- A grip for pulling a 1 kg battery straight up out of a robot by hand.
- It stands on the battery's lid, a sheet 1.5 mm thick and 50 mm wide. The lid has two holes of 3.4 mm, 40 mm apart across its width, and can be reached from below before it is fitted.
- Load: 30 N upward, all on one handle.
- Two fingers must fit through: at least 30 mm wide and 18 mm high.
- It may stand no more than 35 mm above the lid, nor reach past the lid's sides, because another battery stands next to it.
- Daily handling at fairs, so it must stay clean and smooth.
- 40 a year.

A round rod is kind to the fingers and needs only two bends. I take 6 mm stainless steel 304, polished, which needs no coating that could wear off.

The legs stand 40 mm apart over the lid's holes, and the top is 25 mm high. That leaves 34 × 19 mm for two fingers. Over the legs the handle is 46 mm wide, inside the 50 mm lid. The bends have a radius of 9 mm on the centreline, one and a half times the rod's diameter.

With 30 N at the middle of the top, bending is at most 30 × 40 / 4 = 300 N mm, or 14 MPa in this rod. The diameter is therefore set by the leg's end: an M3 thread there leaves 1.5 mm of wall. The threads are 8 mm deep, and screws from under the lid leave nothing to catch on top.

The part in CadQuery (millimetres):

```python
"""Handle."""

import cadquery as cq

HANDLE_D = 6
HANDLE_SPAN = 40
HANDLE_H = 25
HANDLE_R = 9
HANDLE_THREAD = 8

half, top = HANDLE_SPAN / 2, HANDLE_H - HANDLE_D / 2
path = (
    cq.Workplane("XZ")
    .moveTo(-half, 0)
    .lineTo(-half, top - HANDLE_R)
    .tangentArcPoint((HANDLE_R, HANDLE_R))
    .lineTo(half - HANDLE_R, top)
    .tangentArcPoint((HANDLE_R, -HANDLE_R))
    .lineTo(half, 0)
)
thread = cq.Workplane("XY").rarray(HANDLE_SPAN, 1, 2, 1).circle(3 / 2).extrude(HANDLE_THREAD)  # M3
core = cq.Workplane("XY").rarray(HANDLE_SPAN, 1, 2, 1).circle(2.5 / 2).extrude(HANDLE_THREAD + 1.5)

handle = (
    cq.Workplane("XY", origin=(-half, 0, 0))
    .circle(HANDLE_D / 2)
    .sweep(path)
    .cut(thread)
    .cut(core)
)

result = handle
```
